A flywheel hangs below a robot's acrylic deck, and this piece carries its bearings. Heights are from the deck's top. The deck is 12 mm thick with a 36.5 mm hole, and a ring of 36.1 mm bore and 6 mm thickness lies below it; four M8 bolts on a 60 mm circle clamp all. Two 6000 bearings (26 × 8 mm), with an 8 mm spacer between them, start at −15. A 16 mm sleeve turns just below them. A motor plate, 80 mm across, rests at +30 and centres loosely by a 39 mm spigot, 2.5 mm deep. The shaft's 20 mm head turns between +12 and +29, and a key must reach its two set screws at +23, 90° apart. A push on the flywheel tilts the shaft with 6.75 N m, and the motor reacts 3 N m. Five a year; weight counts.

Two bearings 16 mm apart must share one line. I turn the housing from mild steel and bore both seats and the motor plate's recess in one chucking. The tilt gives 6.75 / 0.016 = 420 N per bearing, which the 5 mm wall round the seats carries easily.

The body is 80 mm across and 30 mm high. A 36 mm spigot, 17.5 mm long, drops through the deck into the ring and lets the lower bearing sit within the two. A 2.5 mm shoulder with a 22.5 mm bore holds that bearing's outer ring and clears the turning sleeve. A groove above the upper bearing takes a circlip.

From +12 up, the bore opens to 39.5 mm for the shaft's head and the loose spigot. Two 4 mm holes at +23 let a key in; they run through solid metal between a bolt and a pocket. Four milled pockets, 27 mm deep, take out 0.3 kg and leave a 3 mm floor.

The model, in build123d:

```python
"""Rotor housing."""

import math
from build123d import *

bolt_circle = 60
close_bolt_hole = 8.5
edge = 0.5
housing_d, housing_h = 80, 30
spigot_d, spigot_len = 36, 17.5
shoulder_bore, shoulder_t = 22.5, 2.5
bearing_d = 26
bearing_w = 8
bearing_gap = 8
abutment_r = 0.2  # in the corners at the bearings' shoulders, where a 6000 allows 0.3 at most
seat_z = shoulder_t - spigot_len
circlip_z = seat_z + 2 * bearing_w + bearing_gap
circlip_groove_d = 27.2
circlip_groove_w = 1.3
cavity_d, cavity_z = 39.5, 12
access_d, access_angles = 4, (18, 108)  # in solid metal, between a bolt and a pocket
relief_w, relief_depth, relief_start, relief_arc = 16, 27, 42, 19  # lightening pockets on the bolt circle
shaft_screw_z = 14
BASE = (Align.CENTER, Align.CENTER, Align.MIN)


def drum(d, z0, z1, mode=Mode.ADD):
    """A cylinder along z, on the piece that is being built."""
    with Locations((0, 0, z0)):
        Cylinder(d / 2, z1 - z0, align=BASE, mode=mode)


def rims(builder, *places):
    """The circular edges about the z axis at the given (diameter, z)."""
    circles = [e for e in builder.edges().filter_by(GeomType.CIRCLE) if math.hypot(e.arc_center.X, e.arc_center.Y) < 1e-4]
    return [e for e in circles if any(abs(2 * e.radius - d) < 1e-3 and abs(e.arc_center.Z - z) < 1e-3 for d, z in places)]


with BuildPart() as housing:
    drum(housing_d, 0, housing_h)
    drum(spigot_d, -spigot_len, 0)
    Hole(shoulder_bore / 2)
    drum(bearing_d, seat_z, housing_h, Mode.SUBTRACT)  # H7, for both 6000 bearings
    fillet(rims(housing, (bearing_d, seat_z)), abutment_r)
    drum(circlip_groove_d, circlip_z, circlip_z + circlip_groove_w, Mode.SUBTRACT)
    drum(cavity_d, cavity_z, housing_h, Mode.SUBTRACT)
    chamfer(rims(housing, (housing_d, 0), (housing_d, housing_h), (spigot_d, -spigot_len), (cavity_d, housing_h), (bearing_d, cavity_z)), edge)
    with PolarLocations(bolt_circle / 2, 4):
        Hole(close_bolt_hole / 2)
    with BuildSketch(Plane.XY.offset(housing_h)):
        with BuildLine(mode=Mode.PRIVATE) as middle:
            CenterArc((0, 0), bolt_circle / 2, relief_start, relief_arc)
        with PolarLocations(0, 4):
            SlotArc(middle.wire(), relief_w)
    extrude(amount=-relief_depth, mode=Mode.SUBTRACT)
    for angle in access_angles:  # a key reaches the shaft's set screws through these
        with Locations(Rot(0, 0, angle) * Pos(0, 0, circlip_z + shaft_screw_z) * Rot(0, 90, 0)):
            drum(access_d, 0, housing_d, Mode.SUBTRACT)

result = housing.part
```
